This plate closes the right end of an autosampler's X drive, 300 a year. Measured back from the housing's front and up from the bench, it carries two 12 mm shafts at 17 and 74, and a 6 x 19 x 6 bearing at 41, all 143 up; it stands on the base at 11 up, over 5 mm holes at 27 and 71 back, and takes its sideways place from the shafts' ends, which are tapped M5. A gutter rests on it at 161.8 up (M3 at 29 and 37 back), side covers screw on with M3 at 17 and 71 back, 30 and 131 up, and lie at least 8.3 mm outside its inner face, a key must pass to motor screws at 9.5 and 40.5 back, 39 and 70 up, and the shafts load it with up to 390 N down in front and 300 N up behind, the screw with 100 N along its axis.

Shafts and bearing must share one face and one set-up, so I mill the plate from 8 mm aluminium and anodise it. The shafts sit in H7 sockets 3 mm deep, drawn in by countersunk M5 screws that stay flush under the cover. At 390 N the socket sees 390 / (12 x 3) = 11 MPa.

The bearing seat is 6 mm deep, which leaves a 2 mm shoulder with a 14 mm hole, so the thrust goes into the outer ring only.

There are no dowel holes. The base's 5 mm holes let the M4 screws shift until the plate sits square on the shafts.

A 40 x 80 mm window lets the key reach the rear pair of motor screws. The front pair lies too close to the edge for a closed window, so a notch 5 mm deep opens the front edge there. All M3 holes for covers and gutter are tapped straight into the plate.

The model, in CadQuery:

```python
"""Right end plate."""

import math
import cadquery as cq

PITCH = {3: 0.5, 4: 0.7, 5: 0.8, 6: 1.0, 8: 1.25}
CLEAR = {3: 3.4, 4: 4.5, 5: 5.5}
SINK = {3: 6.8, 4: 9.1, 5: 11.3}  # countersinks for ISO 10642
LEAD_IN = 0.3
SHEET = 1.2
FOOT_H = 3
BASE_T = 8
BASE_TOP = FOOT_H + BASE_T
PLATE_T = 8
PLATE_FRONT = 8
PLATE_BACK = 86.5
CASE_TOP = 163
PLATE_TOP = CASE_TOP - SHEET
PLATE_WINDOW, PLATE_WINDOW_AT = (40, 80, 8), (46, 72)
KEY_NOTCH, KEY_NOTCH_Y = (16, 50, 6), 13  # in the right plate's front edge: with the window, it lets a key reach the X motor's screws
PLATE_SCREW_Y, HOOD_SCREW_Y = (27, 71), (29, 37)
SIDE_SCREW_Z, COVER_SCREW_Y, PANEL_SCREW_Y = (30, 131), 17, 71
X_Z, X_SCREW_Y, SHAFT_Y, SHAFT_D, SHAFT_SOCKET = 143, 41, (17, 74), 12, 3
X_BEARING = (6, 19, 6)
BEARING_RELIEF = 14  # the outer rings slide in their seats, and a wave washer loads them
BELT_CENTRES = 90
X_MOTOR_Y = 25
X_MOTOR_Z = X_Z - math.sqrt(BELT_CENTRES**2 - (X_SCREW_Y - X_MOTOR_Y) ** 2)


def opening(size, centre):
    """A cutter through the plate, with rounded corners."""
    width, height, radius = size
    return (
        cq.Workplane("YZ")
        .center(*centre)
        .rect(width, height)
        .extrude(PLATE_T)
        .edges("|X")
        .fillet(radius)
    )


def tapped(body, plane, points, d, depth):
    """Blind threads, drilled three pitches deeper."""
    return (
        body.copyWorkplane(plane)
        .pushPoints(points)
        .cboreHole(d - PITCH[d], d, depth, depth + 3 * PITCH[d])
    )


mid = PLATE_T / 2
inner = cq.Workplane("YZ")
outer = cq.Workplane("YZ", origin=(PLATE_T, 0, 0))
bottom = cq.Workplane("YX", origin=(mid, 0, BASE_TOP))
top = cq.Workplane("XY", origin=(mid, 0, PLATE_TOP))

plate = cq.Workplane("XY", origin=(0, PLATE_FRONT, BASE_TOP)).box(
    PLATE_T, PLATE_BACK - PLATE_FRONT, PLATE_TOP - BASE_TOP, centered=False
)

# fitted bores with their lead-ins
plate = (
    plate.copyWorkplane(inner)
    .pushPoints([(X_SCREW_Y, X_Z)])
    .circle(X_BEARING[1] / 2)
    .cutBlind(X_BEARING[2])
    .copyWorkplane(inner)
    .pushPoints([(y, X_Z) for y in SHAFT_Y])
    .circle(SHAFT_D / 2)
    .cutBlind(SHAFT_SOCKET)
    .faces("<X")
    .edges("%CIRCLE")
    .chamfer(LEAD_IN)
)

plate = plate.cut(opening(PLATE_WINDOW, PLATE_WINDOW_AT))
plate = plate.cut(opening(KEY_NOTCH, (KEY_NOTCH_Y - KEY_NOTCH[0] / 2, X_MOTOR_Z + 3)))

plate = (
    plate.copyWorkplane(outer)
    .pushPoints([(X_SCREW_Y, X_Z)])
    .hole(BEARING_RELIEF)
    .copyWorkplane(outer)
    .pushPoints([(y, X_Z) for y in SHAFT_Y])
    .cskHole(CLEAR[5], SINK[5], 90)
    .copyWorkplane(outer)
    .pushPoints([(y, z) for y in (COVER_SCREW_Y, PANEL_SCREW_Y) for z in SIDE_SCREW_Z])
    .hole(3)  # M3
)

plate = tapped(plate, bottom, [(y, 0) for y in PLATE_SCREW_Y], 4, 9.5)
plate = tapped(plate, top, [(0, y) for y in HOOD_SCREW_Y], 3, 6)

result = plate
```
